At the wheel end of an AGV's suspension strut, three nested coil springs push on one seat. We need that seat, and it should also shield at least 70 mm of the springs from spray off the wheel beside it.

Take the end face of the strut's 20 mm rod as zero. The seat is clamped between this face and the 24 mm neck of an eye, whose 19 mm long M12 stud screws into the rod and needs 12 mm of thread there. In service the eye is at the bottom, and the springs stand on the seat.

The springs are 63, 47.5 and 32 mm across, with wires of 7, 7 and 5 mm. At full bump they push with 1.9, 2.2 and 1.2 kN. The two smaller ones end at zero, the large one 2 mm further from the eye. The wheel leaves a radius of 50 mm about the strut.

It moves with the axle, so keep it light. 400 a year.

Seat and shield become one cup. The stud leaves 19 − 12 = 7 mm for the floor.

The springs bend that floor about the 24 mm neck. Their moments come to about 664 N mm per mm round the neck, so the stress is 6 × 664 / 7² = 81 MPa. Aluminium 6061-T6 bears that, and the cup weighs about 157 g, where steel would weigh nearly 460 g.

A step 2 mm high surrounds a 48.5 mm recess. The recess centres the 47.5 mm spring, and the step is the large spring's seat.

The bore is 65 mm, 1 mm clear of the large spring all round. The wall is only 2 mm thick because it carries no spring load, and it covers 75 mm of the large spring and 77 mm of the other two. At 69 mm outside, the cup stays well clear of the wheel.

The cup opens upward in service. With a closed floor, spray that runs down the springs would collect in it, up to 77 mm deep, and rust them. So four 9 mm holes go through the floor, on a 55 mm circle. They are wider than the large spring's 7 mm wire, so the coil cannot cover them, and they stay 0.5 mm clear of the wall. They also cut 1.25 mm into the recess, which is the lowest place, so that it drains too. At their inner edge only the large spring bends the floor, with 1,900 × 5 / (2π × 23) = 66 N mm per mm, a tenth of the moment at the neck.

I turn it from bar, boring it while the wall is still thick and finishing the outside last, so that it does not chatter.

CAD program (CadQuery, mm):

```python
"""Strut cup. The rod's end face is z = 0, and +z points to the eye, which is downward in service."""

import cadquery as cq

EDGE = 0.5  # chamfer at the cup's mouth and on the stud's hole
EYE_THREAD = 12
CUP_D, CUP_L = 69, 84
CUP_BORE, CUP_T, CUP_STEP = 65, 7, 2  # the step centres the inner spring
INNER_SPRING_D = 47.5
DRAINS, DRAIN_D, DRAIN_PCD = 4, 9, 55  # through the floor: wider than the large spring's wire, clear of the wall, and open to the recess

cup = (
    cq.Workplane("XY", origin=(0, 0, CUP_T - CUP_L))
    .circle(CUP_D / 2)
    .extrude(CUP_L)
    .faces(">Z")
    .edges()
    .chamfer(1.5)
    .faces("<Z")
    .workplane()
    .hole(CUP_BORE, CUP_L - CUP_T - CUP_STEP)
    .faces("<Z")
    .workplane()
    .hole(INNER_SPRING_D + 1, CUP_L - CUP_T)
    .faces("<Z")
    .workplane()
    .hole(EYE_THREAD + 0.2)
)

cup = cup.faces("<Z").edges().chamfer(EDGE)
cup = cup.faces(">Z").edges(cq.selectors.RadiusNthSelector(0)).chamfer(EDGE)

cup = (
    cup.faces(">Z")
    .workplane(origin=(0, 0, 0))
    .polarArray(DRAIN_PCD / 2, 45, 360, DRAINS)
    .hole(DRAIN_D)
)

result = cup
```
